- Job: carries the battery at the foot of the lifting column of a rolling rehabilitation frame.
- Datum: the battery's centre; x across, y to the rear.
- Below: the top of a painted steel box tube that runs across the frame, from y = −9 to +71, flat between its 9 mm corners.
- Battery: 4.2 kg, flange 224 × 86 × 5 mm, with four 5.5 mm holes for M5 screws at x = ±105, y = 18 and 36. It is changed through the open back of the column.
- Room: steel uprights at x = ±125; sheet covers at y = −49 and +49.
- Loads: the battery's weight, and jolts from door sills.
- Indoor use, wiped down. 100 a year.

The battery overhangs the tube's front edge by 34 mm, so it needs a shelf that is fixed to the tube behind that edge. I use a 230 × 94 × 6 mm plate of S235, which welds to the steel tube and is painted with the frame. It leaves 10 mm to each upright, and 2 mm or more to the covers.

All four battery screws are near the open back, where a key reaches them. Their holes are tapped M5 straight through the plate. An M5×10 screw passes the 5 mm flange and takes 5 mm of thread, so it ends 1 mm short of the tube and no nut is needed under the plate.

The outline is laser-cut with 4 mm corners, then the holes are drilled and tapped. There is no bend: at 6 mm, a 4.2 kg battery hardly loads the overhang.

The part in build123d (millimetres):

```python
"""Floor plate."""

from build123d import *

FLANGE_T = 6
BATTERY_FEET = [(x, y) for x in (-105, 105) for y in (18, 36)]
Z = Vector(0, 0, 1)
CUT = Mode.SUBTRACT


def spot(origin, way, along=None):
    """A place on a face: its z points out of the face."""
    return Location(Plane(origin=origin, x_dir=along, z_dir=way)) if along else Location(Plane(origin=origin, z_dir=way))


def on_top(points, z):
    return [spot((x, y, z), Z) for x, y in points]


def drill(spots, d, depth):
    with Locations(*spots):
        Cylinder(d / 2, depth, align=(Align.CENTER, Align.CENTER, Align.MAX), mode=CUT)


def rounded(x, y, r):
    """A rectangle between two x and two y, with round corners."""
    with BuildSketch() as sketch, Locations((sum(x) / 2, sum(y) / 2)):
        RectangleRounded(abs(x[1] - x[0]), abs(y[1] - y[0]), r)
    return sketch.sketch


def prism(outline, start, end, plane=Plane.XY, mode=Mode.ADD):
    extrude(plane.offset(start) * outline, end - start, dir=plane.z_dir, mode=mode)


with BuildPart() as plate:
    prism(rounded((-115, 115), (-47, 47), 4), 0, FLANGE_T)
    drill(on_top(BATTERY_FEET, FLANGE_T), 5, FLANGE_T)

result = plate.part
```
